- Upper housing of a round robot vacuum; carries lid, controls and sensors, and lets 5.4 L/s of exhaust out at the rear. Visible; 100,000 a year.
- Datum: floor under the centre; x forward, y left, z up, mm.
- Chassis: radius 154.7, rim z 37, stepping down to a ledge at z 32.5 in front of x -2.5; exhaust walls at y ±60 end at z 36.9; eight 7.6 sockets, floor z 36, with 3.3 holes, at (121, ±50), (69, ±113), (-72, ±106), (-118, ±40).
- Bumper: front half from x 2.5, moves 3 back; its two leaf springs seat at x 142.2, z 71.5; two levers, z 34 to 37, reach it through the housing's front wall at ±18.3°.
- Dust bin: 103 x 92 about x -10.5, lifts out; hinges right, catch left. Fan inlet behind it, 42 wide, z 43.
- Top plate: radius 135, seat z 78.7; six posts at radius 116, ±30, ±80, ±145°.
- Lid pins 2 x 28: (74, ±38, 78.5). Latch 7 x 9: x -92.
- Button 22 square: x 98.
- Seven sensor boards: radius 130, z 62.4; 0, ±11.5, ±45, ±70°.
- Rear inserts from z 37: 18 x 17 at ±134.5°, 15.5 x 15 at -120°.

One moulding has to hold lid, bin, sensors and bumper in line, so I make it in ABS with 3 mm walls and paint it. The deck thins to 2.2 mm where the button and the latch seat, and over the fan, whose scroll reaches z 76.

A well with 3 mm walls hangs from the deck round the bin. Ramped ribs centre the bin, and bays for its hinges and catch let it in one way only. Two walls behind the well keep the exhaust away from the electronics and lead it to the rear. There, 16 slots of about 26 x 3 mm give 1,240 mm², so 5.4 L/s leave at 4.4 m/s.

Eight 7.1 mm bosses drop into the chassis's 7.6 mm sockets and take 2.9 mm screws from below. The sockets leave 0.5 mm, but the screws have only 0.4 mm in their 3.3 mm holes, so 0.4 mm is left for the scatter of two large mouldings. The notches for sensors and inserts are open at the bottom, and their sides lean 4 degrees, so that the core can shut off in them without a slide. Only the vents at the rear and the spring seat at the front need slides.

CAD program (build123d, mm):

```python
"""Upper shell."""

import math
from functools import cache
from build123d import *

def polar(radius, angle, about=(0, 0)):
    return (about[0] + radius * math.cos(math.radians(angle)), about[1] + radius * math.sin(math.radians(angle)))


def tan(angle):
    return math.tan(math.radians(angle))


def pairs(*spots):
    """Each spot on the left, then its twin on the right."""
    return [(x, side * y) for x, y in spots for side in SIDES]


SIDES = (1, -1)  # left, right
DRAFT, RIB_DRAFT = 1, 0.6
SHUT_DRAFT = 4  # of the edges at which the halves of a mould shut on each other
WALL, RIB = 3, 1.7
BLEND, THIN_BLEND, RIB_BLEND = 1.5, 1, 0.7  # inside corners of main walls, of walls of about 2 mm, and at the roots of ribs
GATE_ROOM, GATE_POCKET = 0.7, 8  # depth and width of the pocket that takes the vestige of a neighbour's gate
BODY_R, HEIGHT, TOP = 155, 85, 83.5
SEAM_Z = 37
SHOULDER_R, SHOULDER_Z = 154.3, 76.5
RIM_R, RIM_IN, RIM_Z = 149, 141.5, 81
PLATE_R = 135
RING_R = 138.5
NOTCH_DEPTH, NOTCH_R, NOTCH_BLEND = 6.5, 18, 16
END_GAP = 2.5  # half the gap between bumper and shell
BUTTON_X, BUTTON_W, COLLAR_W, BUTTON_TOP = 98, 22, 26.5, 84
VENT_ANGLES, VENT_ARC, VENT_H, VENT_Z, VENT_PITCH, VENT_ROWS = (-16.8, -5.6, 5.6, 16.8), 9.8, 3, 45.5, 7.7, 4
EYE_ANGLE, EYE_W, EYE_TOP = 134.5, 18, 54
SOCKET_ANGLE = -120
SOCKET_W = 15.5
SOCKET_TOP = 52
BELLY = 10
DECK = 78.7
PANEL = 2.2
DECK_UNDER = DECK - WALL
DECK_SEAT = DECK - PANEL
EXHAUST = ((-74.5, 60), (-139.8, 60))
NOSE_R = 143.8
LEDGE_Z = 32.5
TOWERS = pairs((121, 50), (69, 113), (-72, 106), (-118, 40))
TOWER_Z = 37
PLATE_BOSSES, PLATE_SEAT = pairs(*(polar(116, a) for a in (30, 80, 145))), 74.5
LEAF_X = 142.2
LEAF_Z = 71.5
LEAF_W = 8
LEAF_SCREW_Y = 7
LEAF_PEG_Y = 13
LEVER_Z = 34
BIG_PILOT = 2.3
SMALL_PILOT = 1.75
SMALL_CLEAR = 2.6
SMALL_BOSS = 4.8
PIN_RUN = 2.12
HINGE_X = 74
HINGE_Z = 78.5
HINGE_Y = 38
HINGE_W = 20
HINGE_PIN_L = 28
HINGE_R = (9.9, 13.9)
LATCH_X = -92
BIN = (-62, 41, -46, 46)
BIN_Z = 21
BIN_LINE = 62
BIN_TOP = 70
BIN_X = (BIN[0] + BIN[1]) / 2
COVER_HINGE_Y = -49.8
COVER_HINGE_XS = (BIN_X - 30, BIN_X + 30)
COVER_PIN_L = 18
CATCH_Y = BIN[3] + 1.2
CATCH_Z = 51.4
CATCH_W = 18
CATCH_T = 1.7
CATCH_LIP = 4
WELL, WELL_CORNER, GUIDE_PLAY = (-63.7, 42.7, -49.25, 49.25), 6, 0.3
FAN_X = -87.1
FAN_Z = 43
SMALL_T = 1.2
BUTTON_BOARD_Z = 70.8
BUTTON_HOLES = pairs((0, 17.5))
SENSOR_R = 130
SENSOR_Z = 62.4
SENSOR_HOLES = pairs((-4.5, 8))
WALL_ANGLES = (0, 45, -45, 70, -70)
DOCK_ANGLES = (11.5, -11.5)


def oblong(x0, x1, y0, y1, r=0, grow=0):
    with BuildSketch() as s:
        with Locations(((x0 + x1) / 2, (y0 + y1) / 2)):
            size = abs(x1 - x0) + 2 * grow, abs(y1 - y0) + 2 * grow
            RectangleRounded(*size, r) if r else Rectangle(*size)
    return s.sketch


def centred(length, width, r=0, at=(0, 0)):
    return oblong(at[0] - length / 2, at[0] + length / 2, at[1] - width / 2, at[1] + width / 2, r)


def discs(d, *spots):
    with BuildSketch() as s:
        with Locations(*(spots or [(0, 0)])):
            Circle(d / 2)
    return s.sketch


def outline(points, r=0):
    with BuildSketch() as s:
        with BuildLine():
            Polyline(*points, close=True)
        make_face()
        if r:
            fillet(s.vertices(), r)
    return s.sketch


def belt(*circles):
    """The outline of a band drawn counter-clockwise round circles, each (centre, radius)."""
    leave = [math.degrees(math.atan2(b[1] - a[1], b[0] - a[0]) - math.acos((r - q) / math.dist(a, b))) for (a, r), (b, q) in zip(circles, circles[1:] + circles[:1])]
    with BuildSketch() as s:
        with BuildLine():
            for k, (centre, r) in enumerate(circles):
                after, q = circles[(k + 1) % len(circles)]
                CenterArc(centre, r, leave[k - 1], (leave[k] - leave[k - 1]) % 360)
                Line(polar(r, leave[k], centre), polar(q, leave[k], after))
        make_face()
    return s.sketch


def link(a, b, width):
    return belt((a, width / 2), (b, width / 2))


def tapered(sketches, z0, z1, draft=DRAFT, on=Plane.XY, r0=0, r1=0):
    """Solids extruded from z0 to z1, whose sides lean in by the draft on the way; r0 and r1 round the edges of those two ends."""
    base, solids = on.offset(z0), []
    way = base.z_dir * math.copysign(1, z1 - z0)
    for sketch in sketches if isinstance(sketches, list) else [sketches]:
        for face in sketch.faces():
            solid = Solid.extrude(base.location * face, way * abs(z1 - z0))
            sides = [f for f in solid.faces() if abs(f.normal_at().dot(way)) < 0.5]
            solid = solid.draft(sides, Plane(base.origin, z_dir=way), draft) if draft else solid
            for r, end in ((r0, 0), (r1, -1)):
                if r:
                    solid = solid.fillet(r, solid.faces().sort_by(Axis(base.origin, way))[end].edges())
            solids.append(solid)
    return solids


def blend(radius):
    """Rounds the corners in which the last feature meets the piece."""
    fillet(edges(Select.NEW), radius)


def pad(sketches, z0, z1, draft=DRAFT, on=Plane.XY, r0=0, r1=0, root=0):
    add(tapered(sketches, z0, z1, draft, on, r0, r1))
    if root:
        blend(root)


def pocket(sketches, z0, z1, draft=DRAFT, on=Plane.XY, r0=0, r1=0):
    add(tapered(sketches, z0, z1, draft, on, r0, r1), mode=Mode.SUBTRACT)


def turned(points, rounds=(), arc=360):
    """A solid of revolution about Z from (radius, z) points, centred on +X; rounds: (index, radius)."""
    with BuildPart() as p:
        with BuildSketch(Plane.XZ.rotated((0, 0, -arc / 2))) as s:
            add(outline(points))
            for k, r in rounds:
                fillet(s.vertices().sort_by_distance((*points[k], 0))[0], r)
        revolve(axis=Axis.Z, revolution_arc=arc)
    return p.part


def radial(angle, radius=0):
    return Rot(0, 0, angle) * Pos(radius, 0, 0)


def spots_at(place, spots):
    return [tuple((place * Pos(*spot)).position)[:2] for spot in spots]


ACROSS = Plane.XZ  # sketches in x and z; a height on it is -y
AHEAD = Plane.YZ  # sketches in y and z; a height on it is x


def skin_r(z):
    """Radius of the silver wall, which leans in toward the top."""
    return BODY_R + (SHOULDER_R - BODY_R) * (z - SEAM_Z) / (SHOULDER_Z - SEAM_Z)


def top_outline(radius):
    """A circle with the notch at the front."""
    grow = radius - PLATE_R
    with BuildSketch() as s:
        Circle(radius)
        with Locations((PLATE_R - NOTCH_DEPTH + NOTCH_R, 0)):
            Circle(NOTCH_R - grow, mode=Mode.SUBTRACT)
        fillet([v for v in s.vertices() if v.X > 0 and abs(v.Y) > 1], NOTCH_BLEND + grow)
    return s.sketch


STEP_X = (SEAM_Z - LEDGE_Z) * tan(SHUT_DRAFT) - END_GAP  # foot of the step from the ledge up to the seam, which leans


def behind_step(play=0):
    """The layer between the ledge and the seam, behind the step from the one to the other."""
    return tapered(oblong(-200, STEP_X + play, -200, 200), LEDGE_Z, SEAM_Z, SHUT_DRAFT)[0]


def exhaust_walls(start, width=2):
    """They begin so far from the centre of the bin well's rear corners."""
    corners = [polar(start, 135, (WELL[0] + WELL_CORNER, WELL[3] - WELL_CORNER)), *EXHAUST]
    with BuildSketch() as s:
        for side in SIDES:
            with BuildLine():
                FilletPolyline([(x, side * y) for x, y in corners], radius=4)
                offset(amount=width / 2)
            make_face()
    return s.sketch


SENSORS = [radial(a, SENSOR_R) for a in WALL_ANGLES + DOCK_ANGLES]
SENSOR_PEGS, SENSOR_SCREWS = ([spots_at(place, SENSOR_HOLES)[k] for place in SENSORS] for k in (0, 1))
BUTTON_SCREWS = [(BUTTON_X + x, y) for x, y in BUTTON_HOLES]
WELL_BOTTOM = BIN_Z + 0.5


def vents():
    chord = lambda a: BODY_R * math.sin(math.radians(a))
    return [oblong(chord(a - VENT_ARC / 2), chord(a + VENT_ARC / 2), z - VENT_H / 2, z + VENT_H / 2, 1) for a in VENT_ANGLES for z in (VENT_Z + k * VENT_PITCH for k in range(VENT_ROWS))]


def well_bays():
    """Outline and floor of the bays for the bin's hinges and its catch, which let it in one way round only."""
    return [*((oblong(x - COVER_PIN_L / 2 - 1, x + COVER_PIN_L / 2 + 1, COVER_HINGE_Y - 4.8, WELL[2] + 2, THIN_BLEND), BIN_LINE - 1) for x in COVER_HINGE_XS),
            (oblong(BIN_X - CATCH_W / 2 - 1.5, BIN_X + CATCH_W / 2 + 1.5, WELL[3] - 2, CATCH_Y + CATCH_T + CATCH_LIP + 2.3, THIN_BLEND), CATCH_Z - 8)]


def well_ribs():
    """Ramps that centre the bin."""
    lean = (BIN_LINE - BIN_Z) * tan(DRAFT)

    def ramp(wall, face, top, foot):
        wall, face = wall + math.copysign(0.5, wall), face + math.copysign(GUIDE_PLAY, face)
        return outline([(wall, WELL_BOTTOM), (wall, top), (face, foot), (face - math.copysign((foot - WELL_BOTTOM) * tan(RIB_DRAFT), face), WELL_BOTTOM)])
    front, rear = ramp(WELL[1], BIN[1] - lean + 0.1, 54, BIN_Z + 6), ramp(WELL[0], BIN[0] - 0.4, BIN_TOP + 1, BIN_LINE + 2.5)
    sides = [ramp(wall, face - math.copysign(lean - 0.1, face), 54, BIN_Z + 6) for wall, face in zip(WELL[2:], BIN[2:])]
    return [*(rib for y in (-28, 28) for rib in tapered([front, rear], y - RIB / 2, y + RIB / 2, 0, ACROSS)),
            *(rib for x in COVER_HINGE_XS for rib in tapered(sides, x - RIB / 2, x + RIB / 2, 0, AHEAD))]


def rear_notches():
    """For the receivers' windows and the socket; each has its width at half height, and its sides lean"""
    return [tapered(radial(angle, BODY_R) * centred(10, width - (top - SEAM_Z) * tan(SHUT_DRAFT)), top, 30, -SHUT_DRAFT)[0]
            for angle, width, top in ((EYE_ANGLE, EYE_W, EYE_TOP), (-EYE_ANGLE, EYE_W, EYE_TOP), (SOCKET_ANGLE, SOCKET_W, SOCKET_TOP))]


def front_notches():
    """For the sensors and the bumper's levers."""
    return [*tapered([radial(a, NOSE_R) * centred(7.6, 14 if a in WALL_ANGLES else 11) for a in WALL_ANGLES + DOCK_ANGLES], SENSOR_Z + 1, 30, -SHUT_DRAFT),
            *tapered([radial(side * 18.3, NOSE_R) * centred(9, 29) for side in SIDES], LEVER_Z + 5, 30, -SHUT_DRAFT)]


def inlet_notch():
    """In the well's rear wall, for the fan's inlet."""
    return tapered(oblong(WELL[0] - 5, WELL[0] + 0.5, -22, 22), FAN_Z + 22, BELLY, -SHUT_DRAFT)[0]


def gate_pocket():
    """Under the ring, at the top plate's gate; it is cored through the deck."""
    return tapered(oblong(-GATE_POCKET / 2, GATE_POCKET / 2, PLATE_R - 2, PLATE_R + 0.2 + GATE_ROOM), DECK + 2, DECK_UNDER - 1, -SHUT_DRAFT)[0]


@cache
def shell_room():
    inner = lambda z: skin_r(z) - WALL
    with BuildPart() as p:
        add(turned([(0, 20), (inner(20), 20), (inner(75.1), 75.1), (RIM_R - 1.1, RIM_Z - WALL), (RIM_IN + WALL, RIM_Z - WALL), (RIM_IN + WALL - 0.1, DECK_UNDER), (0, DECK_UNDER)],
                   [(2, BLEND), (3, BLEND), (4, BLEND), (5, RIB_BLEND)]))
        with BuildPart(mode=Mode.SUBTRACT):
            pad(oblong(-END_GAP - WALL, 200, -200, 200), 19, 90, -RIB_DRAFT)
            pocket(discs(2 * (NOSE_R - WALL) + 0.5), 18, DECK_UNDER, r1=BLEND)
    return p.part


@cache
def shell_skin():
    with BuildPart() as p:
        add(turned([(0, SEAM_Z), (BODY_R, SEAM_Z), (SHOULDER_R, SHOULDER_Z), (RIM_R, RIM_Z), (RIM_IN, RIM_Z), (RIM_IN - 0.1, DECK), (0, DECK)], [(2, 2), (3, 2), (4, 0.5)]))
        pocket(oblong(-END_GAP, 200, -200, 200), SEAM_Z, 90, -RIB_DRAFT)
        with BuildPart():  # the front wall, behind the bumper
            pad(discs(2 * NOSE_R), LEDGE_Z, DECK)
            add(behind_step(0.1), mode=Mode.SUBTRACT)
            pocket(oblong(-200, -END_GAP - 1, -200, 200), SEAM_Z, 90, 0)
    return p.part


@cache
def make_shell():
    with BuildPart() as p:
        add(shell_skin())
        add(shell_room(), mode=Mode.SUBTRACT)
        with BuildPart():  # bevelled ring round the top plate
            pad(top_outline(RING_R), DECK - 1, DECK + 1.2, 0)
            pad(top_outline(RING_R), DECK + 1.2, TOP - 0.6, 37)
            pocket(top_outline(PLATE_R + 0.2), DECK - 2, TOP, -DRAFT)
        pad(centred(COLLAR_W, COLLAR_W, 6, (BUTTON_X, 0)), DECK - 1, BUTTON_TOP - 0.2)
        pocket(centred(BUTTON_W + 0.6, BUTTON_W + 0.6, 4.3, (BUTTON_X, 0)), DECK_SEAT - 0.1, HEIGHT, -DRAFT)
        pocket(vents(), -BODY_R - 1, -BODY_R + 20, 0, AHEAD)
        add(rear_notches(), mode=Mode.SUBTRACT)
        pad(oblong(*WELL, WELL_CORNER + WALL, WALL), DECK - 0.5, WELL_BOTTOM, RIB_DRAFT, root=BLEND)
        with BuildPart():
            pad(exhaust_walls(WELL_CORNER + 1), SEAM_Z, RIM_Z, -RIB_DRAFT)
            add(turned([(0, 30), (BODY_R - 1.5, 30), (BODY_R - 2, 75.5), (RIM_R, DECK - 0.3), (0, DECK - 0.3)]), mode=Mode.INTERSECT)
        blend(RIB_BLEND)
        for bay, floor in well_bays():
            pad(offset(bay, 2.2, mode=Mode.PRIVATE), DECK - 0.5, floor - 2, RIB_DRAFT, r1=THIN_BLEND + 1.5, root=THIN_BLEND)
            pocket(bay, DECK, floor, RIB_DRAFT, r1=RIB_BLEND)
        pocket([centred(BUTTON_W + 4, BUTTON_W + 4, 5.5, (BUTTON_X, 0)), oblong(FAN_X - 2, WELL[0] - WALL - BLEND - 0.3, -36, 10, 2), centred(11, 12, 1, (LATCH_X, 0))], DECK_SEAT, DECK_UNDER - 1, -5)
        pocket(oblong(*WELL, WELL_CORNER), DECK, BELLY, RIB_DRAFT)
        add(well_ribs())
        add([inlet_notch(), gate_pocket(), *front_notches()], mode=Mode.SUBTRACT)
        pad(discs(7.1, *TOWERS), TOWER_Z - 1, DECK - 1, -RIB_DRAFT, root=RIB_BLEND)
        pocket(discs(3.9, *TOWERS), TOWER_Z + 9, DECK + 1, -RIB_DRAFT)
        pocket(discs(BIG_PILOT, *TOWERS), TOWER_Z - 2, TOWER_Z + 10, 0)
        pad(discs(9, *PLATE_BOSSES), PLATE_SEAT, DECK - 1, -DRAFT)
        pocket(discs(SMALL_BOSS + 0.4, *PLATE_BOSSES), PLATE_SEAT + 1.8, DECK + 1, 0)
        pocket(discs(SMALL_CLEAR, *PLATE_BOSSES), PLATE_SEAT - 1, DECK, 0)
        pad(discs(SMALL_BOSS, *SENSOR_SCREWS), SENSOR_Z, DECK - 1, -RIB_DRAFT)
        pad(discs(3.4, *SENSOR_PEGS), SENSOR_Z, DECK - 1, -RIB_DRAFT)
        pad(discs(2, *SENSOR_PEGS), SENSOR_Z - 2, SENSOR_Z, 0)
        pad(discs(SMALL_BOSS, *BUTTON_SCREWS), BUTTON_BOARD_Z + SMALL_T, DECK - 1, -DRAFT)
        pocket(discs(SMALL_PILOT, *SENSOR_SCREWS), SENSOR_Z - 1, SENSOR_Z + 8, 0)
        pocket(discs(SMALL_PILOT, *BUTTON_SCREWS), BUTTON_BOARD_Z, DECK + 1, 0)
        pad([centred(6, HINGE_PIN_L + 4, 1, at) for at in pairs((HINGE_X, HINGE_Y))], DECK_UNDER - 0.4, DECK - 1, -DRAFT)
        pocket([oblong(HINGE_X - HINGE_R[1] - 0.4, HINGE_X + 10.2, y - HINGE_W / 2 - 0.3, y + HINGE_W / 2 + 0.3) for y in (HINGE_Y, -HINGE_Y)], 70, DECK + 1, 0)
        for side in SIDES:
            pocket(link((HINGE_X, HINGE_Z), (HINGE_X, TOP), PIN_RUN + 0.08), side * (HINGE_Y - HINGE_PIN_L / 2 - 0.3), side * (HINGE_Y + HINGE_PIN_L / 2 + 0.3), 0, ACROSS)
        pocket(centred(7.2, 9.2, 0, (LATCH_X, 0)), 70, DECK + 1, 0)  # cut-out of the push-push latch
        pad([oblong(LEAF_X - 6.6, LEAF_X - 0.6, y - 2.2, y + 2.2, 0.5) for y in (LEAF_SCREW_Y, -LEAF_SCREW_Y)], LEAF_Z - 2.4, DECK - 1, -DRAFT)
        pocket(oblong(-20, 20, LEAF_Z - LEAF_W / 2 - 0.4, TOP), LEAF_X, BODY_R, 0, AHEAD)
        pad(discs(2, (LEAF_PEG_Y, LEAF_Z), (-LEAF_PEG_Y, LEAF_Z)), LEAF_X - 0.5, LEAF_X + 1.2, 0, AHEAD)
        pocket(discs(SMALL_PILOT, (LEAF_SCREW_Y, LEAF_Z), (-LEAF_SCREW_Y, LEAF_Z)), LEAF_X - 8, LEAF_X + 1, 0, AHEAD)
    return p.part


result = make_shell()
```
